- Turns the horizontal push of a rod into vertical lift. Four work together under a 600 kg load: 2,400 a year.
- Datum: pivot axis. A sleeve with a 32 mm seat is pressed into the crank there, with 0.07 mm of interference, and turns with it on a 20 mm pivot pin, 25° each way from level.
- Lifting link: on a 20 mm pin, 70 mm from the pivot. Up to 3.5 kN, acting 7 mm off the crank's face.
- Push rods: on a second 20 mm pin, also 70 mm out, 98° round from the first. At the front cranks one rod pushes with up to 4.4 kN beside one face, and another pushes back with about 2.2 kN beside the other, each 7 mm off its face.
- The pins must not turn in the crank, since only the links' bushes may wear.
- One design should serve all four corners.

Three parallel holes with exact spacing matter most, since four cranks share one load. The blank is laser cut from 15.88 mm S355, then all three holes are bored in one set-up.

The pins are pressed in with 0.04 mm of interference, and their overhung load sets the thickness. The front push-rod pin is the worst: its two rods twist it with (4.4 + 2.2) kN × 15 mm = 99 N m, and the edge of its seat sees about 140 MPa. In 9.5 mm plate it would be about 330, close to yield, and the pin could work loose.

In bending, 3.5 kN × 70 mm = 245 N m. Even on the section through the 32 mm hole alone, 50 wide, that is 50 MPa.

The outline wraps a 25 mm radius round the pivot and 19 mm round each pin, with straight flanks between. A 25 mm fillet eases the inner corner, where both arms pull. All holes are chamfered on both sides, so the plate can be turned over for the other side of the machine.

The part in OpenSCAD (millimetres):

```openscad
// Bell crank.

$fn = 96;

PIN_D = 20;
LEAD = 0.5;
ARM = 70;
BELL_ANGLE = 98;
EYE = 19;
BELL_EYE = 25;
BELL_T = 15.88;
SLEEVE_SEAT = 32;
INNER_R = 25;
eps = 0.01;

function polar(radius, angle) = radius * [cos(angle), sin(angle)];

BELL_ENDS = [[ARM, 0], polar(ARM, BELL_ANGLE)];

// Two circles and the straight flanks between them.
module arm(end) {
    hull() {
        circle(r = BELL_EYE);
        translate(end) circle(r = EYE);
    }
}

// A through bore with a chamfer at both mouths.
module bore(d) {
    r = d / 2;
    rotate_extrude()
        polygon([
            [0, -eps],
            [r + LEAD + eps, -eps],
            [r, LEAD],
            [r, BELL_T - LEAD],
            [r + LEAD + eps, BELL_T + eps],
            [0, BELL_T + eps]
        ]);
}

difference() {
    linear_extrude(height = BELL_T)
        // Round the inner corner between the arms.
        offset(r = -INNER_R) offset(delta = INNER_R)
            union() {
                for (end = BELL_ENDS) arm(end);
            }
    bore(SLEEVE_SEAT);
    for (end = BELL_ENDS)
        translate(end) bore(PIN_D);
}
```
